This is the hinge between a hand truck's frame and the sleeve that its leg runs in. It is fixed to the sleeve and turns in plates on the frame. Distances are from the truck's centre plane.

- The plates have 14.3 mm holes. The stack runs from 122 mm (inner face) to 168 mm (outer face).
- The sleeve is a steel tube, 36 mm outside and 31 mm bore, with its axis at 191 mm. It has an 18 mm hole towards the frame.
- Nothing may stand into the sleeve's bore.
- The leg loads the stud with up to 1,150 N at the sleeve's axis, across the stud.
- It turns through 90° and must stay free without shaking.
- Inboard, there is room to 100 mm from the centre.
- It is fitted from outside and secured from inside; 40,000 a year, outdoors.

Welding to the sleeve calls for low-carbon steel, and 40,000 stepped round pins a year call for cold heading, which wastes no bar. C10C suits both. The thread is rolled, and the stud is zinc-plated after welding.

The 18 mm head is 7.2 mm long. It fills the sleeve's hole, ends level with the bore's nearest point, and stands 0.3 mm off the outer plate.

The journal is 14 mm. The load overhangs the outer plate's middle by 24.5 mm: 1,150 × 24.5 / 269 = 105 MPa, well within what cold-worked C10C bears.

The journal is 46.6 mm long for a 46 mm stack. An M10 lock nut and washer therefore tighten against its shoulder and not on the plates, leaving 0.6 mm of end play. The 18 mm thread passes right through the nut and ends at 104 mm from the centre.

CAD program (CadQuery, mm):

```python
"""Pivot stud. Its head is welded into the sleeve.

z = 0 is the head's face towards the frame, 168.3 mm from the truck's centre plane; z points outward.
"""

import cadquery as cq

PLATE = 3
RAIL_IN = 125
RAIL_OUT = 152
PIVOT_D = 14
SPACER_L = 10
PIVOT_PLATE_X = RAIL_OUT + PLATE + SPACER_L
TIE_X = RAIL_IN - PLATE
LEG_X = 191
SLEEVE_D = 36
SLEEVE_WALL = 2.5
BOSS_D = 18
BOSS_X = SLEEVE_D / 2 - SLEEVE_WALL
STUD_THREAD = 18
STUD_CHAMFER = 0.8
STUD_HEAD = LEG_X - BOSS_X - PIVOT_PLATE_X - PLATE - 0.3
STUD_JOURNAL = PIVOT_PLATE_X + PLATE - TIE_X + 0.6

stud = (
    cq.Workplane("XY")
    .circle(BOSS_D / 2)
    .extrude(STUD_HEAD)
    .faces("<Z")
    .workplane()
    .circle(PIVOT_D / 2)
    .extrude(STUD_JOURNAL)
    .faces("<Z")
    .workplane()
    .circle(10 / 2)
    .extrude(STUD_THREAD)
    .faces("<Z")
    .edges()
    .chamfer(STUD_CHAMFER)
)

result = stud
```
